We need the long bottom member of a welded machine cabinet; one runs along the front and one along the rear.

- It fits between two posts, 40 mm square, whose facing sides are 1,142 mm apart, and is joined to both.
- Heights from the ground: a corner plate under the left end has its top at 120 mm; the cabinet's 1 mm floor sheet lies on the member at 160 mm.
- At the front, a small block that carries the pivot of a 4 kg door is welded to its outer face.
- Worst load: a service engineer puts a foot on the floor edge, 1,000 N at mid-span.
- Indoor workshop.

The cabinet is built 30 times a year, so 60 pieces.

The levels above and below leave 40 mm of height, and the posts are 40 mm wide, so a 40 x 40 square tube meets everything flush and gives flat faces for the floor, the posts and the pivot block.

That leaves the wall. With 2 mm the section modulus is about 3,470 mm³. A 1,000 N foot at mid-span makes 1,000 x 1,142 / 4 = 286 N·m, so 82 MPa if the ends are taken as free: about a third of what S235 yields at. The sag is then 2.1 mm, and less with welded ends. Two millimetres also takes a MIG fillet without burning through.

The ends are sawn square to 1,142 mm. There are no holes, as nothing is screwed to the sill, so front and rear use the same piece.

CAD program (build123d, mm):

```python
"""Long sill."""

from functools import cache
from typing import NamedTuple
from build123d import *

UP = (0, 0, 1)
RIGHT = (1, 0, 0)
REAR = (0, 1, 0)
HANGING = (Align.CENTER, Align.CENTER, Align.MAX)


class Room(NamedTuple):
    """The box that a piece fills in the machine. The piece's origin is its lowest corner."""
    x0: float
    x1: float
    y0: float
    y1: float
    z0: float
    z1: float
    size = property(lambda r: (r.x1 - r.x0, r.y1 - r.y0, r.z1 - r.z0))
    at = property(lambda r: Pos(r.x0, r.y0, r.z0))
    x = property(lambda r: (r.x0 + r.x1) / 2)
    y = property(lambda r: (r.y0 + r.y1) / 2)
    z = property(lambda r: (r.z0 + r.z1) / 2)


def facing(point, way, x_dir=None):
    return Location(Plane(origin=point, z_dir=way, x_dir=x_dir))


RIVET_HOLE = 9
RIVET_HEAD = 10
LENGTH = 2040
SKIN = 1.5
DEPTH = 900
STEP_X = 1225
TUBE, TUBE_WALL, TUBE_R = 40, 2, 4
SILL_Z = 120
XL = SKIN
XS = STEP_X - SKIN - TUBE
XR = LENGTH - SKIN - TUBE
YF = 26.5
YR = DEPTH - SKIN - TUBE
FLOOR = Room(SKIN, LENGTH - SKIN, YF, DEPTH - SKIN, SILL_Z + TUBE, SILL_Z + TUBE + 1)


def within(room, point, way, start, end):
    """Whether a screw's line crosses the room between two depths under its head."""
    ends = [[p - w * depth for p, w in zip(point, way)] for depth in (start, end)]
    return all(max(a, b) > room[2 * k] + 0.01 and min(a, b) < room[2 * k + 1] - 0.01 for k, (a, b) in enumerate(zip(*ends)))


def bore(room, points, way, d, depth, start=0):
    """Holes in the piece that fills room, from start to depth under each point."""
    places = [room.at.inverse() * facing(p, way) * Pos(0, 0, -start) for p in points if within(room, p, way, start, depth)]
    if places:
        with Locations(*places):
            Cylinder(d / 2, depth - start, align=HANGING, mode=Mode.SUBTRACT)


def outline(corners):
    """A polygon through (u, v) or (u, v, corner radius)."""
    with BuildSketch() as shape:
        Polygon(*[c[:2] for c in corners], align=None)
        for u, v, r in (c for c in corners if len(c) > 2):
            fillet(shape.vertices().sort_by_distance((u, v, 0))[0], r)
    return shape.sketch


def along(room, axis, shape, start=None, end=None, mode=Mode.ADD):
    """Extrudes a sketch through the room, or from start to end. It is drawn in the machine's y and z, x and z, or x and y."""
    k = "XYZ".index(axis)
    start, end = room[2 * k] if start is None else start, room[2 * k + 1] if end is None else end
    plane = (Plane.YZ.offset(start), Plane.XZ.offset(-start), Plane.XY.offset(start))[k]
    extrude(room.at.inverse() * (plane * shape), end - start, dir=(RIGHT, REAR, UP)[k], mode=mode)


def rectangle(u0, u1, v0, v1, r=0):
    return outline([(u, v, r) if r else (u, v) for u, v in ((u0, v0), (u1, v0), (u1, v1), (u0, v1))])


def rail(x0, x1, y, top):
    return Room(x0 + TUBE, x1, y, y + TUBE, top - TUBE, top)


LONG_SILLS, SHORT_SILLS = [[rail(a, b, y, FLOOR.z0) for y in (YF, YR)] for a, b in ((XL, XS), (XS, XR))]


def frame_tube(room, axis, *seams):
    across = [v for k, name in enumerate("XYZ") if name != axis for v in room[2 * k:2 * k + 2]]
    with BuildPart() as tube:
        along(room, axis, rectangle(*across, TUBE_R))
        along(room, axis, rectangle(*[v + TUBE_WALL * (1, -1)[k % 2] for k, v in enumerate(across)], TUBE_R - TUBE_WALL), mode=Mode.SUBTRACT)
        for s in seams:
            bore(room, s.points, s.way, RIVET_HOLE, s.length)
            with Locations(*[room.at.inverse() * Pos(*p[:2], room.z1) for p in s.points if within(room, p, s.way, 0, s.length)]):
                Cone(RIVET_HOLE / 2, RIVET_HEAD / 2, (RIVET_HEAD - RIVET_HOLE) / 2, align=HANGING, mode=Mode.SUBTRACT)
    return tube.part


@cache
def make_long_sill():
    return frame_tube(LONG_SILLS[0], "X")


result = make_long_sill()
```
